A sprung lever holds a microplate on a shaker, and this part pushes it open for loading. It is turned half a revolution by a micro servo with a toothed 4.8 mm output, 0.18 N m at stall, and is guided by an 8 mm bore in the aluminium body just above the servo. The lever's edge is 7.5 mm from the servo's axis when shut, comes up to 2 mm closer while the shaker runs, and must then not be touched. To open, it has to be pushed out to 12.5 mm, where it has swung 12 degrees, and stay there with the servo at rest, against about 10 N. There is no lubrication. 600 a year.

Two distances fix the shape: less than 5.5 mm from the axis when shut, 12.5 mm when open. A disc of 8.5 mm radius set 4 mm off the axis gives 4.5 and 12.5 mm, so the running shaker keeps at least 1 mm of clearance. At the open end the lever has swung 12 degrees, so its push passes 4 mm x sin 12° = 0.8 mm beside the axis and tries to turn the disc back with 0.008 N m. Friction at the rim, 12.4 mm from the axis, resists with 0.012 N m even at a coefficient of 0.1, and dry acetal on the steel lever has about 0.2, so the servo may rest. On the way there the torque is at most 10 N x 4 mm = 0.04 N m plus friction, well within the servo's 0.18.

A 7.92 mm journal under the disc runs in the body's bore and takes the side load off the servo. Acetal runs dry on aluminium. It is also soft enough for the servo's teeth to cut their own seat in a 4.7 mm hole; a small screw from above keeps it on. It is milled from plate in two set-ups.

CAD program (CadQuery, mm):

```python
"""Clamp cam. Its journal runs in the body and is pressed onto the servo's spline, whose teeth cut their own seat.

Drawn shut, about the servo's axis, with the lever toward +x; z = 0 is the top of the platform that carries the microplate, 9.7 above the cam.
"""

import cadquery as cq

ROOM_Z = -24
CAM_R = 8.5
CAM_THROW = 4
CAM_Z = (-12, -9.7)
CAM_BORE = 8
CAM_PLAY = 0.08
CAM_SEAT = -12.7
SERVO = dict(case=(-6.1, 16.7), wide=12.2, ears=32.3, ear=2.5, holes=(-8.6, 19.2), top=6.8, bottom=-15.9, boss=10.8, spline=4.8, tip=13.8)  # micro servo, from its output and the underside of its ears
SERVO_SPACER = 5
SERVO_Z = ROOM_Z - SERVO_SPACER - SERVO["ear"]

low, tip = SERVO_Z + SERVO["boss"] + 0.5, SERVO_Z + SERVO["tip"]
cam = (
    cq.Workplane("XY", origin=(0, 0, low))
    .circle((CAM_BORE - CAM_PLAY) / 2)
    .extrude(CAM_Z[0] - low)
    .union(
        cq.Workplane("XY", origin=(-CAM_THROW, 0, CAM_Z[0]))
        .circle(CAM_R)
        .extrude(CAM_Z[1] - CAM_Z[0])
    )
    .faces(">Z")
    .workplane(origin=(0, 0, 0))
    .cboreHole(2.4, 4.3, CAM_Z[1] - CAM_SEAT)
    .faces("<Z")
    .workplane(origin=(0, 0, 0))
    .hole(SERVO["spline"] - 0.1, tip - low)
)

result = cam
```
